- Toothed wheel that moves 8 mm component tape past a pick point: 4 mm for each 12 degree step, ten steps to make 40 ±0.2 mm. Up to four steps a second.
- Datum: the wheel's axis, a hardened journal 7.97 mm across.
- Tape: up to 1.1 mm thick, its upper face 19.5 above the axis, held there by a guide. The guide has an opening for the wheel's teeth, 1.4 wide at its narrowest and centred on the wheel's thickness. Round holes of 1.5 at 4 mm pitch.
- Ratchet: 30 teeth, lies flat against one side and drives the wheel through three 2 mm rivets, 8.5 from the axis and 120 degrees apart. Each rivet is midway between two ratchet tips, and the wheel's teeth must line up with those tips.
- Load: a 27 N spring acting 24 from the axis drives the wheel, so a jammed tape takes 27 x 24/19.1 = 34 N.
- Indoors, dry, lightly greased.
- 3,000 a year.

A 12 degree step means 30 teeth, and 30 x 4 mm of tape gives a pitch circle 38.2 across, 0.4 below the tape's upper face.

The hole is round and the tooth is cut from flat stock, so its diagonal has to pass. At 1.1 wide and 0.8 thick that is 1.36, which enters 1.5. The flanks stay straight to a radius of about 19.45, nearly the tape's upper face, then taper to a rounded tip at 20.3 so that the tooth finds the hole.

One tooth may take the whole 34 N, 0.8 above the start of its root radius: 34 x 0.8/0.161 = 170 MPa. Hardened O1 tool steel carries that and resists wear from the tape.

The blank is laser-cut. The teeth are then milled, because their spacing sets the feed accuracy; the 0.55 root radii admit a 1 mm cutter. After hardening, both faces and the 8 mm bore are ground. The rivet holes sit midway between teeth, which lines the wheel up with its ratchet.

CAD program (CadQuery, mm):

```python
"""Sprocket."""

from math import cos, hypot, pi, radians, sin
import cadquery as cq

AXLE_D = 8
STUD_D = 2
TAPE_PITCH = 4
TEETH, SPROCKET_T, ROOT_R = 30, 0.8, 0.55  # a 1 mm cutter reaches the roots
SPROCKET_R = TEETH * TAPE_PITCH / (2 * pi)
SPROCKET_FLANK = [(-0.9, 0.55, ROOT_R), (0.45, 0.55, 0.5), (1.2, 0.25, 0.15)]  # from the pitch circle; enters a 1.5 mm hole
WHEEL_RIVET_R = 8.5


def toothed(count, *tooth):
    """A wheel's outline from the corners of one tooth."""
    turns = [radians(360 * k / count) for k in range(count)]
    return [(x * cos(a) - y * sin(a), x * sin(a) + y * cos(a)) for a in turns for x, y in tooth]


SPROCKET_TEETH = toothed(TEETH, *[(SPROCKET_R + x, side * y) for side in (-1, 1) for x, y, r in SPROCKET_FLANK[::-side]])


def corners_at(radius):
    """Picks the edges at this distance from the axle."""
    return lambda e: abs(hypot(e.Center().x, e.Center().y) - radius) < 1e-3


sprocket = cq.Workplane("XY").polyline(SPROCKET_TEETH).close().extrude(SPROCKET_T)
for x, y, r in SPROCKET_FLANK:
    sprocket = sprocket.edges("|Z").filter(corners_at(hypot(SPROCKET_R + x, y))).fillet(r)

sprocket = (
    sprocket.faces(">Z")
    .workplane(origin=(0, 0, 0))
    .hole(AXLE_D)
    .polarArray(WHEEL_RIVET_R, 30, 360, 3)
    .hole(STUD_D)
)

result = sprocket
```
